A toy car's steering has a slip clutch between its two gear stages. You are designing the driven half of the clutch, in one piece with the pinion of the second stage. Zero is the pinion's free end.

- Pin: 1.5 mm steel, fixed; the part turns on it.
- Output sector: acetal, 36 teeth, module 0.5, 20°, shift −0.3, axis 11 mm away, z 0 to 3.9. It has all the backlash.
- Clutch wheel: bore 6.1 mm, z 4.9 to 7.9. Two sprung noses, opposite each other, press inward; their flanks stand at 45° and their tips have a 0.25 mm radius. They are made for notches 0.45 mm deep.
- Walls at z −0.2 and 8.4.

The clutch slips at up to 46 N mm, so no more than that reaches the pinion. 100,000 a year, greased.

The centre distance of 11 mm at module 0.5 asks for 44 teeth in all, so the pinion has 8. A profile shift of +0.3 strengthens them. I mould the part in PA6, which runs against the acetal of sector and noses.

Behind the 4.4 mm pinion stands a 6 mm hub. Its first 0.5 mm is plain, and forms a shoulder for the clutch wheel. Then come 14 notches, 0.45 mm deep with 45° flanks. The number is even, so both noses drop in together. The hub's far end is chamfered to centre the wheel's bore. The chamfer takes only 0.17 mm off the radius, and the noses reach over 0.3 mm in, so the wheel pushes on only with its noses in line with notches: turn it until they are, a fourteenth of a turn at most.

The bore is 1.6 mm along the pinion and wider under the notches. It leaves about 0.7 mm of wall below the teeth.

At slip the tooth carries 46 / 2 = 23 N over 3.9 mm, about 47 MPa. Moist nylon is near its limit there, so the load suits short knocks only.

The part in CadQuery (millimetres):

```python
"""Steering cluster."""

import math
import cadquery as cq

DRAFT = 0.6  # degrees, on moulded walls
LEAD_IN = 0.3  # chamfer of bores and spigots
MODULE, SHIFT = 0.5, 0.3
STEER_PINION_Z = 8
IDLER_X = (-0.6, 4.3, 7.3, 7.6)
CLUTCH_D = 6
CLUTCH_SHOULDER = 0.5
CLUTCH_NOTCHES = 14
NOTCH_DEPTH = 0.45
STEER_PIN_D = 1.5


def gear_outline(teeth):
    """Involute teeth of 20 degrees. A pinion has a tooth on the x axis. The steering's slim pinions leave all the backlash to their wheels."""
    pitch, angle = MODULE * teeth / 2, math.radians(20)
    base, tip, root = pitch * math.cos(angle), pitch + MODULE * (1 + SHIFT), pitch - MODULE * (1.25 - SHIFT)
    involute = lambda r: math.sqrt(max((r / base) ** 2 - 1, 0)) - math.acos(min(base / r, 1))
    half = lambda r: MODULE * (math.pi / 2 + 2 * SHIFT * math.tan(angle)) / (2 * pitch) + involute(pitch) - involute(r)
    at = lambda r, a: (r * math.cos(a), r * math.sin(a))
    low, step = max(base, root), math.tau / teeth
    middle = (low + tip) / 2
    outline = cq.Workplane("XY").moveTo(*at(low, -half(low)))
    for k in range(teeth):
        a = k * step
        outline = (
            outline.threePointArc(at(middle, a - half(middle)), at(tip, a - half(tip)))
            .lineTo(*at(tip, a + half(tip)))
            .threePointArc(at(middle, a + half(middle)), at(low, a + half(low)))
            .lineTo(*at(root, a + half(low)))
            .lineTo(*at(root, a + step - half(low)))
            .lineTo(*at(low, a + step - half(low)))
        )
    return outline.close()


def make_steering_cluster():
    """A pinion from z = 0, then the clutch's notched hub, then a thrust hub."""
    seat, end, hub = (x - IDLER_X[0] for x in IDLER_X[1:])
    bore, pinion, mouth = STEER_PIN_D + 0.1, seat - CLUTCH_SHOULDER, NOTCH_DEPTH + 0.1

    hubs = (
        cq.Workplane("XZ")
        .polyline([
            (0, pinion),
            (CLUTCH_D / 2, pinion),
            (CLUTCH_D / 2, end - LEAD_IN),
            (CLUTCH_D / 2 - LEAD_IN * math.tan(math.radians(30)), end),
            (bore / 2 + 1.2, end),
            (bore / 2 + 1.2, hub),
            (0, hub),
        ])
        .close()
        .revolve(360, (0, 0, 0), (0, 1, 0))
    )

    notch = cq.Workplane("XY").polyline([(0, 0), (mouth, -mouth), (mouth, mouth)]).close().extrude(end - seat)
    notches = (
        cq.Workplane("XY", origin=(0, 0, seat))
        .polarArray(CLUTCH_D / 2 - NOTCH_DEPTH, 90, 360, CLUTCH_NOTCHES)
        .eachpoint(notch.val(), useLocalCoordinates=True)
    )

    mouth_r = bore / 2 - 0.1 + LEAD_IN
    relief_r = bore / 2 + 0.2
    bores = (
        cq.Workplane("XZ")
        .polyline([
            (0, 0),
            (mouth_r, 0),
            (bore / 2, mouth_r - bore / 2),
            (bore / 2, seat),  # it runs on the length of its pinion
            (relief_r - (hub - seat) * math.tan(math.radians(DRAFT)), seat),
            (relief_r, hub),
            (0, hub),
        ])
        .close()
        .revolve(360, (0, 0, 0), (0, 1, 0))
    )

    return gear_outline(STEER_PINION_Z).extrude(pinion).union(hubs).cut(notches).cut(bores)


result = make_steering_cluster()
```
